A wafer aligner stands in clean air behind a cabinet's control door. A wall must keep door, wiring and controllers apart from it. The aligner's space is open to the robot chamber on its left. 60 a year.

From front skin and floor:
- Two posts, 40 to 90 mm deep. The wall closes against the left post's chamber side and the right post's inner side, 548.5 mm apart.
- The deck's front edge is at 180.5 mm, its faces at 780 and 790 mm.
- Ceiling at 1,570 mm. Below it, a 50 mm square rail joins the posts and runs on past the left one into the robot chamber; behind it a ledge runs back, reaching 40 mm inwards from the right post's inner side, 1,547 to 1,567 mm high.
- Controllers, 1.6 kg and up to 123 mm deep, sit on a 420 mm rail at 1,020 mm, fitted from the front. The door reaches 24 mm in, the switches on it 48.5 mm.
- Four lines pass through, in grommets for 8 mm holes.
- Wiped with alcohol.

The wall has to close on two posts that stand well in front of it, so it is one sheet folded to a U. The web stands 178 mm behind the skin: the deepest controller then ends 55 mm behind it, clear of the door and its switches. Two flanges run forward to the posts. The left one passes on the chamber side, because the space behind the post would otherwise be open to the robot's air.

The web's foot reaches down to 780 mm, so it covers the deck's 10 mm edge with a gap of 0.5 mm. The top ends 1 mm below the ceiling, with notches round the rail and the ledge.

Four 4.5 mm holes in the flanges take M4 screws into the posts. Two 4 mm holes in the web take press-in studs, so the controllers' rail goes on from the front alone. Four 8 mm holes hold the grommets.

Stainless 304, 2 mm thick, is laser cut, bent and passivated. It has no coating to chip and stands wiping with alcohol.

The part in OpenSCAD (millimetres):

```openscad
// Bulkhead. Its origin lies 178 mm behind the front skin and 780 mm above the floor,
// in line with the left post's chamber side; y runs to the rear, z up.

$fn = 96;
eps = 0.1;

CLEAR_M4 = 4.5;

LEFT_TO_RIGHT = [-555, 1085];
SEAM = 1570;
SHEET = 1.5;
SKIN = 30;
TUBE = 50;
WALL_T = 10;
FRAME_RIGHT = LEFT_TO_RIGHT[1] - SHEET;
FRAME_FRONT = SKIN + WALL_T;
MID_POST = 510;
FRONT_POST = FRAME_FRONT + TUBE / 2;
DECK = 780;
CEILING = SEAM;
CHAMBER_RIGHT = MID_POST - TUBE / 2;
BAY_X = [MID_POST + TUBE / 2, FRAME_RIGHT - TUBE];
INNER_FRONT = FRONT_POST + TUBE / 2;
BAY_MIDDLE = (BAY_X[0] + BAY_X[1]) / 2;
FOAM_TAPE_SQUEEZED = 2.8;
LEDGE = [40, 20];  // seam welded along each side rail; the ceiling's ends lie on it, on foam tape
JACK_Z = 1486;
BULKHEAD_Y = 178;
BULKHEAD_T = 2;
BULKHEAD_AT = [CHAMBER_RIGHT, BULKHEAD_Y, DECK];
BULKHEAD_SCREWS = [for (x = [CHAMBER_RIGHT, BAY_X[1]], z = [1150 - 240, 1150 + 240])
    [x - BULKHEAD_T, FRONT_POST + 5, z]];
GROMMET_HOLE = 8;
SIDE_GROMMETS = [for (p = [[150, JACK_Z], [130, CEILING - 20], [110, JACK_Z]])
    [CHAMBER_RIGHT - BULKHEAD_T, p[0], p[1]]];
BACK_GROMMET = [850, BULKHEAD_Y, 1200];
CONTROL_RAIL_AT = [BAY_MIDDLE, BULKHEAD_Y, 1020];
DIN_SCREWS_X = [-195, 195];
RAIL_STUD = 4;

t = BULKHEAD_T;
high = CEILING - DECK - 1;
right = BAY_X[1] - CHAMBER_RIGHT;
front = FRAME_FRONT + 8 - BULKHEAD_Y;

// A rectangle whose two back corners are rounded.
module round_backed(xs, ys, r) {
    hull() {
        translate([xs[0], ys[0]]) square([xs[1] - xs[0], 1]);
        for (x = [xs[0] + r, xs[1] - r])
            translate([x, ys[1] - r]) circle(r);
    }
}

// The folded sheet: a back with a flange forward on either side.
module section() {
    difference() {
        round_backed([-t, right], [front, t], 2 * t);
        round_backed([0, right - t], [front - eps, 0], t);
    }
}

module block(xs, ys, zs) {
    translate([xs[0], ys[0], zs[0]])
        cube([xs[1] - xs[0], ys[1] - ys[0], zs[1] - zs[0]]);
}

// Holes through a flange, along x.
module drill_side(points, d) {
    for (p = points)
        translate(p - BULKHEAD_AT) rotate([0, 90, 0])
            cylinder(d = d, h = 10, center = true);
}

// Holes through the back, along y.
module drill_back(points, d) {
    for (p = points)
        translate(p - BULKHEAD_AT) rotate([90, 0, 0])
            cylinder(d = d, h = 10, center = true);
}

difference() {
    linear_extrude(high) section();
    block([-t - eps, right + eps], [front - eps, INNER_FRONT + 1 - BULKHEAD_Y], [high - TUBE, high + eps]);
    block([right - LEDGE[0] - 1, right + eps], [front - eps, t + eps],
          [high - FOAM_TAPE_SQUEEZED - LEDGE[1], high + eps]);
    drill_side(SIDE_GROMMETS, GROMMET_HOLE);
    drill_back([BACK_GROMMET], GROMMET_HOLE);
    drill_side(BULKHEAD_SCREWS, CLEAR_M4);
    drill_back([for (x = DIN_SCREWS_X) CONTROL_RAIL_AT + [x, 0, 0]], RAIL_STUD);
}
```
